- Job: let a fitter see by eye whether a robot's elbow joint stands at zero.
- One mark goes on each side of the joint, and the two are read against each other across a gap of about 2 mm.
- Both surfaces are round, 51 mm in radius about the joint's axis at the gap, and painted. The elbow's is straight; the upper arm's is cast with draft and tapers away from the gap at 3° to the axis.
- Room on each: 8 mm along the axis and 30° of arc.
- A rubber-sleeved stop pin sweeps over one of them at a radius of 60 mm.
- The marks are placed while a fixture holds the joint at zero, so they need no locating features. They only have to show later drift of a degree or so.
- Oil, coolant and wiping with rags.
- 2,000 a year.

Printed lines would wear off under oily rags, so the lines are engraved. I use 5052-H32 aluminium, 0.6 mm thick. It is engraved flat, laser cut, and then rolled to the 51 mm radius so that it lies close for gluing. On the upper arm it is pressed down to lean with the 3° taper; held level there, it would stand 0.26 mm off the paint at its far edge.

The strip is 5 mm wide and covers 22° of arc, about 20 mm. Its outside stands at a radius of 51.6 mm, which leaves 8.4 mm under the passing stop sleeve.

Five lines stand 4° apart, 3.6 mm on the surface. The middle one is zero, and the others show which way and roughly how far the joint has drifted. Each line is 0.2 mm wide, or 0.2° at this radius, fine enough to see a drift of one degree. The same strip serves both sides of the joint.

The part in build123d (millimetres):

```python
"""Elbow mark."""

import math
from collections import namedtuple
from build123d import *

ARM_R3 = 51


def oblong(u0, u1, v0, v1, r=0):
    with BuildSketch() as sketch:
        with Locations(((u0 + u1) / 2, (v0 + v1) / 2)):
            Rectangle(abs(u1 - u0), abs(v1 - v0))
        if r:
            fillet(sketch.vertices(), r)
    return sketch.sketch


def pad(plane, sketch, height, mode=Mode.ADD):
    """Extrudes a sketch from a plane, outward if height is positive."""
    return extrude(plane * sketch, abs(height), dir=plane.z_dir * math.copysign(1, height), mode=mode)


def cut(plane, sketch, depth):
    return pad(plane, sketch, -depth, Mode.SUBTRACT)


Strip = namedtuple("Strip", "radius wide")
ELBOW_STRIP = Strip(ARM_R3, 5)
STRIP_ARC = 22
STRIP_T = 0.6
STRIP_TICKS = [STRIP_ARC / 2 + 4 * k for k in range(-2, 3)]
strip = ELBOW_STRIP

axis = Axis((0, 0, -strip.radius), (0, 1, 0))
with BuildPart() as part:
    revolve(Plane.YZ * oblong(0, strip.wide, 0, STRIP_T), axis, STRIP_ARC)
    for angle in STRIP_TICKS:
        cut(Plane(Pos(axis.position) * Rot(Y=angle)).offset(strip.radius + STRIP_T), oblong(-0.1, 0.1, 0.5, strip.wide - 0.5), 0.3)

result = part.part
```
